The camera bolts to this part, which closes the turning half of a gimbal motor and ties its pieces together. Heights z count along the axis from the motor's far, fixed face; mm.

- Camera: face at z 21.5, four blind M3 on a 24 circle.
- Shaft: seat 10.22 from z 16.6 to 20.5, then a head 13 across, flush with the face.
- Steel ring: 46.5 outside, bore 44, its end at z 17.9; it must stay tight at -20 °C.
- Magnets: 28, evenly spaced, 3.9 wide, between radius 20.25 and 21.95, ending at z 15.5.
- Wave washer: 13 across, bears at z 16.6 with 7 N.
- Fixed winding: reaches z 16.1, inside radius 20.
- Loads: 0.5 N m; 200 N along the axis; 15 N across it.
- Rain and hosing. Low mass counts.
- 3,000 a year.

Low mass and true centring of shaft and ring settle it: 6061-T6, turned with spigot and shaft bore in one chucking, then milled and anodised.

The spigot is 44.04 mm, 0.04 mm tight in the ring. Aluminium shrinks more than steel, by 44 × 11.4e-6 × 40 = 0.02 mm down to -20 °C, so half of the grip remains. The bore of 10.2 mm is 0.02 mm tight on the shaft, and a seat 1 mm deep takes its head.

The spigot runs on to z 14.5 mm, and 28 seats, 4.0 mm wide and 1 mm deep, are milled into its end. They space the magnets, set their height and key the ring against turning.

Inside, four pockets up to z 18.7 mm take out metal. Ribs 6 mm wide stay between them for the M3 holes, which end 0.6 mm short of the inner face. Their bottoms are milled flat: the point of a common 118° drill is 0.75 mm long and would break through. Outside, only a boss of 32 mm rises to the camera; the rim stops at z 19.9 mm.

CAD program (FreeCAD, mm):

```python
"""Rotor cap."""

import FreeCAD as App
import Part
from FreeCAD import Vector

MOTOR_D = 46.5
MOTOR_L = 21.5
LAND_D = 45.5  # inside the rim's edge chamfer
EDGE = 0.2  # broken edges
LEAD_IN = 0.3  # chamfer at seats and spigots
M3 = (3, 0.5, 2.5, 3.5, 4.3, 3.3)
INNER_PCD = 24  # ISO metric M3, for the camera
HOLES = 4
HOLE_ANGLE = 45
BASE_T = 5.2
LIP_Z = 6.6
RIB_W = 6  # ribs that hold the tapped holes
POCKET_D, POCKET_R = 40.4, 3  # outer diameter and corners of the pockets
RUNNING_GAP = 0.4
RING_Z = BASE_T + RUNNING_GAP
RING_L = 12.3
POLES = 28
MAGNET_L, MAGNET_W = 8.5, 3.9
BOND_LINE = 0.05  # for glue and solder
MAGNET_Z = LIP_Z + 0.4  # level with the core
CAP_Z = RING_Z + RING_L
CAP_RIM = 2
BOSS_D = 32  # raised mounting face with a flank of 45 degrees
SPIGOT_D = 44.04  # pressed and bonded: 0.04 tight in the ring's bare bore, and still 0.02 at -20 C
SPIGOT_BORE = 41
SEAT_Z = MAGNET_Z + MAGNET_L  # floor of the magnets' seats
SEAT_W, SEAT_DEPTH = MAGNET_W + 2 * BOND_LINE, 1
CAP_INNER_Z = 16.6
CAP_POCKET_D = 16  # inner diameter of the four pockets
CAP_FLOOR_Z = 18.7
CAP_BORE = 10.2
HEAD_SEAT_D = 13.2
HEAD_T = 1
ORIGIN, Z_AXIS = Vector(0, 0, 0), Vector(0, 0, 1)


def polar(shape, count, start=0):
    """Copies of a shape, evenly spaced around the Z axis."""
    return [shape.rotated(ORIGIN, Z_AXIS, start + i * 360 / count) for i in range(count)]


def tapped_hole(size):
    """A blind, countersunk hole from z = 0 upward."""
    thread_d, _, drill_d, thread_depth, drill_depth, sink_d = size
    thread = Part.makeCylinder(thread_d / 2, thread_depth)
    drill = Part.makeCylinder(drill_d / 2, drill_depth)
    sink = Part.makeCone(sink_d / 2, drill_d / 2, (sink_d - drill_d) / 2)
    return thread.multiFuse([drill, sink]).removeSplitter()


def pockets(inner_d, z, depth):
    """Four pockets between the ribs that hold the tapped holes."""
    base = Vector(0, 0, z)
    ring = Part.makeCylinder(POCKET_D / 2, depth, base).cut(Part.makeCylinder(inner_d / 2, depth, base))
    # One quarter, with half a rib left free along X and Y
    quarter = Part.makeBox(POCKET_D, POCKET_D, depth, Vector(RIB_W / 2, RIB_W / 2, z))
    pocket = ring.common(quarter).Solids[0]
    corners = [e for e in pocket.Edges if e.BoundBox.ZLength > depth / 2]
    return polar(pocket.makeFillet(POCKET_R, corners), HOLES, HOLE_ANGLE)


rim_z, teeth_z, head_z = CAP_Z + CAP_RIM, SEAT_Z - SEAT_DEPTH, MOTOR_L - HEAD_T
rim_edge = (MOTOR_D - LAND_D) / 2
section = [
    (CAP_BORE / 2, CAP_INNER_Z),
    (SPIGOT_BORE / 2, CAP_INNER_Z),
    (SPIGOT_BORE / 2, teeth_z),
    (SPIGOT_D / 2 - LEAD_IN, teeth_z),
    (SPIGOT_D / 2, teeth_z + LEAD_IN),
    (SPIGOT_D / 2, CAP_Z),
    (MOTOR_D / 2 - EDGE, CAP_Z),
    (MOTOR_D / 2, CAP_Z + EDGE),
    (MOTOR_D / 2, rim_z - rim_edge),
    (LAND_D / 2, rim_z),
    (BOSS_D / 2 + MOTOR_L - rim_z, rim_z),
    (BOSS_D / 2, MOTOR_L),
    (HEAD_SEAT_D / 2 + EDGE, MOTOR_L),
    (HEAD_SEAT_D / 2, MOTOR_L - EDGE),
    (HEAD_SEAT_D / 2, head_z),
    (CAP_BORE / 2 + LEAD_IN, head_z),
    (CAP_BORE / 2, head_z - LEAD_IN),
]
points = [Vector(x, 0, z) for x, z in section]
cap = Part.Face(Part.makePolygon(points + points[:1])).revolve(ORIGIN, Z_AXIS, 360)

# Seats that space the magnets
seat_l = SPIGOT_D - SPIGOT_BORE
seat_x = (SPIGOT_D + SPIGOT_BORE) / 4 - seat_l / 2
seat = Part.makeBox(seat_l, SEAT_W, SEAT_DEPTH, Vector(seat_x, -SEAT_W / 2, teeth_z))
cap = cap.cut(polar(seat, POLES))

# Pockets between four ribs
cap = cap.cut(pockets(CAP_POCKET_D, CAP_INNER_Z, CAP_FLOOR_Z - CAP_INNER_Z))

# Holes for the payload
hole = tapped_hole(M3)
hole.Placement = App.Placement(Vector(INNER_PCD / 2, 0, MOTOR_L), App.Rotation(Vector(1, 0, 0), 180))
cap = cap.cut(polar(hole, HOLES, HOLE_ANGLE))

result = cap.removeSplitter()
Part.show(result)
```
